This shaft joins a direct-drive motor to a vehicle's propeller: 400 rpm, 22 N m at peak, about 330 N of thrust from a standstill. Aft of the seals it runs in sea water, ahead of them in oil.

Stations run forward from the front face of the propeller's hub.
- Hub: 16 mm bore, 45 mm long, with a 5 x 5 x 32 mm key; behind it a 6 mm washer and an M12 locking nut
- two lip seals for 22 mm: 5 to 19
- bearing locknut M25 x 1.5, secured with thread locker: 27 to 34
- pair of angular contact bearings, 25 mm bore: 34 to 64
- motor rotor, 36 mm bore, glued: 79 to 189
- magnet ring, 25 mm bore: 189 to 198.5
- end bearing, 20 mm bore: 203 to 215

Twelve a year.

Stainless 316 suits the wet end, and every feature but the keyway is round, so the shaft is turned in one piece, 285 mm long. Bare 316 is too soft under the seals, though: it has about 200 HB, less than 20 HRC, where a lip seal needs at least 45 HRC, so sand in the sea water would groove it, and turning marks can pump oil past the lips. So the shaft has a hard seat from 3 to 21: turned to 21.7 mm, sprayed with chromium oxide, its pores sealed with resin to keep sea water off the steel beneath, and plunge-ground to 22 mm at Ra 0.2 to 0.8. The oxide has over 1000 HV, where 45 HRC is about 450 HV. The model below has the finished 22 mm, with the coat in it.

Diameters grow from the propeller to the rotor: 16, 22, 25, then a 31 mm shoulder. Seals, bearings and locknut thus slide on from aft, each past a smaller seat. Rotor, magnet ring and end bearing come from the front, against a 42 mm collar that locates the rotor.

The step from 16 to 22 mm takes the thrust ahead straight from the hub, so the M12 nut only has to hold the propeller on. The 16 mm seat is the weakest in torsion: 16 x 22,000/(π x 16³) = 27 MPa, before the keyway's notch. The keyway is 3 mm deep and ends inside the hub.

A relief separates the locknut's thread from the bearing seat. The bearing seats are 0.01 mm over size for a light press fit.

The part in CadQuery (millimetres):

```python
"""Propeller shaft. Z runs forward; the front face of the propeller's hub, station 0, is at z = -157."""

import math
import cadquery as cq

POD_AFT = -105
POD_FRONT = 58
HUB_AFT = -155
CUFF = 12


def bevelled(points):
    """A third number on a corner is the size of its chamfer."""
    out = []
    for before, here, after in zip([points[-1], *points], points, [*points[1:], points[0]]):
        if len(here) == 2:
            out.append(here)
        else:
            for other in (before, after):
                share = here[2] / math.dist(here[:2], other[:2])
                out.append(tuple(a + (b - a) * share for a, b in zip(here[:2], other[:2])))
    return out


def half_section(points):
    """The (radius, z) outline of a round piece."""
    return cq.Workplane("XZ").polyline(bevelled(points)).close()


ROTOR_AFT = -78
ROTOR_FRONT = 32
FLANGE_FRONT, CAP_AFT = POD_AFT + CUFF, POD_FRONT - 12
THRUST_AFT = FLANGE_FRONT - 30
THRUST_SEAT = 12.505
PILOT_SEAT = 10.005
DRIVE_FRONT, DRIVE_AFT, SHAFT_END, KEY_Z = HUB_AFT - 2, HUB_AFT - 47, -227, -180
DRIVE_R = 8  # leaves the hub a shoulder of 113 mm2, inside the seals' diameter
# Finished sizes: under the seals, from z = -154 to -136, the outer 0.15 mm is ground chromium oxide on steel turned to 21.7 mm.
SHAFT = [
    (0, SHAFT_END),
    (6, SHAFT_END, 1),
    (6, DRIVE_AFT - 2),
    (4.7, DRIVE_AFT - 2),
    (4.7, DRIVE_AFT + 1.5),
    (DRIVE_R - 0.01, DRIVE_AFT + 1.5, 0.5),
    (DRIVE_R - 0.01, DRIVE_FRONT),
    (11, DRIVE_FRONT, 0.6),
    (11, THRUST_AFT - 10),
    (THRUST_SEAT, THRUST_AFT - 10, 1),
    (THRUST_SEAT, THRUST_AFT + 0.5),
    (11.4, THRUST_AFT + 0.5),
    (11.4, THRUST_AFT + 3.5),
    (THRUST_SEAT, THRUST_AFT + 3.5),
    (THRUST_SEAT, FLANGE_FRONT),
    (15.5, FLANGE_FRONT),
    (15.5, ROTOR_AFT - 6),
    (21, ROTOR_AFT - 6, 0.5),
    (21, ROTOR_AFT, 0.5),
    (17.98, ROTOR_AFT),
    (17.98, ROTOR_FRONT, 0.8),
    (12.5, ROTOR_FRONT),
    (12.5, CAP_AFT),
    (PILOT_SEAT, CAP_AFT),
    (PILOT_SEAT, POD_FRONT, 0.6),
    (0, POD_FRONT),
]
SHAFT_KEY = (5, 32)
SHAFT_KEY_PLACE = cq.Plane(origin=(DRIVE_R - 3, 0, KEY_Z), xDir=(0, 0, -1), normal=(1, 0, 0))


def keyseat(place, key):
    return cq.Workplane(place).slot2D(key[1], key[0]).extrude(key[0])


shaft = half_section(SHAFT).revolve(360, (0, 0, 0), (0, 1, 0))
shaft = shaft.cut(keyseat(SHAFT_KEY_PLACE, SHAFT_KEY))

result = shaft
```
